- Driven wheel of a small line-following car, one on each side, pushed on by a child's thumb.
- Datum: the gearbox's outer face and the shaft's axis.
- Shaft: 5.4 round with two flats 3.7 apart; its tip is 9 from the face and has a 1.8 hole along its axis.
- A peg, 4 across and 1.8 high, stands on the face 11 from the axis.
- Tyre: a stock O-ring, 32 x 3.5, whose cord thins to 3.4 when stretched. Its middle plane is 9.25 from the face, and the axle must run 20.15 above the ground.
- Loads: the 170 g car may be lifted by one wheel; a held wheel sees at most 0.23 N·m.
- Nothing may reach further than 21 from the face.
- Moulds can have slides. 200,000 a year.

At 200,000 a year with a shaped socket, this is a moulding, in ABS.

The tyre sets the rim. A groove root of 33.5 stretches the 32 ring by 4.7 %, and 16.75 + 3.4 gives the 20.15 axle height. The groove is a little shallower than a half circle, so two slides can form it. Rim wall and web are both 1.5, and a cross of ribs stiffens the web.

The hub's socket follows the shaft's flats over 8 mm, with 0.1 play at the inner end that the draft widens to 0.24 at the mouth, and its end stays 1 mm off the gearbox. At 0.23 N·m the flats carry about 12 N/mm², or 24 if only half the length bears. Four ribs, 2.5 long at the socket's inner end, overlap the shaft by 0.12: the wheel slides on freely at first, then the thumb crushes them. I estimate 16 N of grip at worst, against 1.7 N of car, and a push of up to 62 N; both are to be tested. A 1.9 hole in the centre meets the shaft's own, should a screw be wanted. Eight small hollow bosses stand on the ribs.

CAD program (FreeCAD, mm):

```python
"""Wheel, about its axis and the tyre's middle plane, 9.25 from the gearbox's face; +z is outward."""

import math

import FreeCAD as App
import Part
from FreeCAD import Vector

DRAFT, LEAST_DRAFT, ROOT_R = 1, 0.5, 0.4
BOARD_T = 1.6
SKID_L = 30
DOME_H = 8.5
DOME_THREAD = 5
BOARD_TOP = SKID_L + DOME_H - DOME_THREAD
BOARD_Z = BOARD_TOP - BOARD_T
TAPE_T = 0.5
MOTOR_Y = 19.6
GEARBOX_H = 22.5
GEARBOX_W = 18.8
SHAFT_D = 5.4
SHAFT_FLATS = 3.7
SHAFT_OUT = 9
SHAFT_TIP = GEARBOX_W / 2 + SHAFT_OUT
AXLE_Z = BOARD_Z - TAPE_T - GEARBOX_H / 2
TRACK = 76.5
TYRE_CORD = 3.4  # an O-ring 32 x 3.5 as fitted: the groove's root of 33.5 stretches it by 5 %
TYRE_R = AXLE_Z - TYRE_CORD / 2
RIM_D, RIM_W, RIM_BORE, WEB_T = 36.2, 4.2, 30.5, 1.5
RIB_T, BOSS_PITCH, BOSS_D, BOSS_HOLE, BOSS_TOP, CENTRE_BOSS_D = 1.2, 5, 3.8, 1.9, 4.4, 5.4
HUB_D, HUB_GRIP, HUB_PLAY, HUB_LEAD = 8.4, 8, 0.1, 0.4
CRUSH_R, CRUSH_L, CRUSH_PITCH, CRUSH_BITE = 0.3, 2.5, 2.4, 0.12  # ribs in the hub that a thumb's push crushes
SHAFT_SEAT = MOTOR_Y + SHAFT_TIP - TRACK / 2
HUB_SHOULDER = SHAFT_SEAT + WEB_T

web_top = WEB_T - RIM_W / 2
bosses = [
    (ring * BOSS_PITCH * x, ring * BOSS_PITCH * y)
    for ring in (1, 2)
    for x, y in ((1, 0), (0, 1), (-1, 0), (0, -1))
]


def drafted_round(d, start, end, draft, x=0, y=0):
    """Round of diameter d at z = start, narrowing by the draft towards z = end."""
    height = abs(end - start)
    tip_r = d / 2 - height * math.tan(math.radians(draft))
    return Part.makeCone(d / 2, tip_r, height, Vector(x, y, start), Vector(0, 0, math.copysign(1, end - start)))


def drafted_rib(length, top):
    """Rib along x on the web, narrowing on all sides towards its top."""
    height = top - web_top
    inset = height * math.tan(math.radians(LEAST_DRAFT))
    x, z = length / 2, RIB_T / 2
    rib = Part.makeWedge(-x, 0, -z, -z + inset, -x + inset, x, height, z, z - inset, x - inset)
    return rib.rotated(Vector(0, 0, 0), Vector(1, 0, 0), 90).translated(Vector(0, 0, web_top))


def level_edges(shape, z, reach):
    """Edges that lie flat at height z, within reach of the axis."""
    return [
        edge
        for edge in shape.Edges
        if abs(edge.BoundBox.ZMin - z) < 0.05
        and abs(edge.BoundBox.ZMax - z) < 0.05
        and edge.BoundBox.XMax < reach
    ]


def shaft_profile(grow, z):
    """Outline of the shaft's bore, a circle with two flats."""
    r = (SHAFT_D + HUB_PLAY) / 2 + grow
    x = (SHAFT_FLATS + HUB_PLAY) / 2 + grow
    y = math.sqrt(r**2 - x**2)
    a, b, c, d = Vector(x, -y, z), Vector(x, y, z), Vector(-x, y, z), Vector(-x, -y, z)
    return Part.Wire([
        Part.LineSegment(a, b).toShape(),
        Part.Arc(b, Vector(0, r, z), c).toShape(),
        Part.LineSegment(c, d).toShape(),
        Part.Arc(d, Vector(0, -r, z), a).toShape(),
    ])


groove = Part.makeTorus(TYRE_R, TYRE_CORD / 2)
wheel = (
    Part.makeCylinder(RIM_D / 2, RIM_W, Vector(0, 0, -RIM_W / 2))
    .cut(groove)
    .cut(drafted_round(RIM_BORE, RIM_W / 2, web_top, 2 * DRAFT))
)
wheel = wheel.makeFillet(ROOT_R, level_edges(wheel, web_top, RIM_BORE / 2))

# Cross ribs: level with the rim outside, and higher from boss to boss
for length, top in ((RIM_BORE + 1, RIM_W / 2), (4 * BOSS_PITCH, BOSS_TOP - 0.5)):
    rib = drafted_rib(length, top)
    wheel = wheel.fuse(rib).fuse(rib.rotated(Vector(0, 0, 0), Vector(0, 0, 1), 90)).removeSplitter()

wheel = wheel.fuse(drafted_round(CENTRE_BOSS_D, web_top, BOSS_TOP, DRAFT))
for x, y in bosses:
    wheel = wheel.fuse(drafted_round(BOSS_D, web_top, BOSS_TOP, DRAFT, x, y))
wheel = wheel.fuse(drafted_round(HUB_D, web_top, HUB_SHOULDER, DRAFT)).removeSplitter()
for x, y in bosses:
    wheel = wheel.cut(drafted_round(BOSS_HOLE, BOSS_TOP, web_top, LEAST_DRAFT, x, y))
wheel = wheel.cut(drafted_round(BOSS_HOLE, BOSS_TOP, SHAFT_SEAT, LEAST_DRAFT))

# Hub for the TT shaft, 5.4 with flats 3.7 apart: the flats drive it, and two crush ribs on each keep it on
wheel = wheel.fuse(drafted_round(HUB_D, -RIM_W / 2, SHAFT_SEAT - HUB_GRIP, DRAFT)).removeSplitter()
wheel = wheel.makeFillet(ROOT_R, level_edges(wheel, -RIM_W / 2, HUB_D))

flare = HUB_GRIP * math.tan(math.radians(LEAST_DRAFT))
seat = shaft_profile(0, SHAFT_SEAT)
mouth = shaft_profile(flare, SHAFT_SEAT - HUB_GRIP)
bore = Part.makeLoft([seat, mouth], True)
wheel = wheel.cut(bore)
hub_end = min(wheel.Faces, key=lambda face: face.CenterOfMass.z)
mouth_edges = [
    edge for wire in hub_end.Wires if not wire.isSame(hub_end.OuterWire) for edge in wire.Edges
]
wheel = wheel.makeChamfer(HUB_LEAD, mouth_edges)

crush_x = SHAFT_FLATS + 2 * (CRUSH_R - CRUSH_BITE)
down = Vector(0, 0, -1)
for x in (-crush_x / 2, crush_x / 2):
    for y in (-CRUSH_PITCH / 2, CRUSH_PITCH / 2):
        crush_rib = Part.makeCylinder(CRUSH_R, CRUSH_L, Vector(x, y, SHAFT_SEAT), down)
        crush_tip = Part.makeCone(CRUSH_R, CRUSH_R / 2, 1, Vector(x, y, SHAFT_SEAT - CRUSH_L), down)
        wheel = wheel.fuse(crush_rib.fuse(crush_tip))

result = wheel.removeSplitter()
Part.show(result)
```
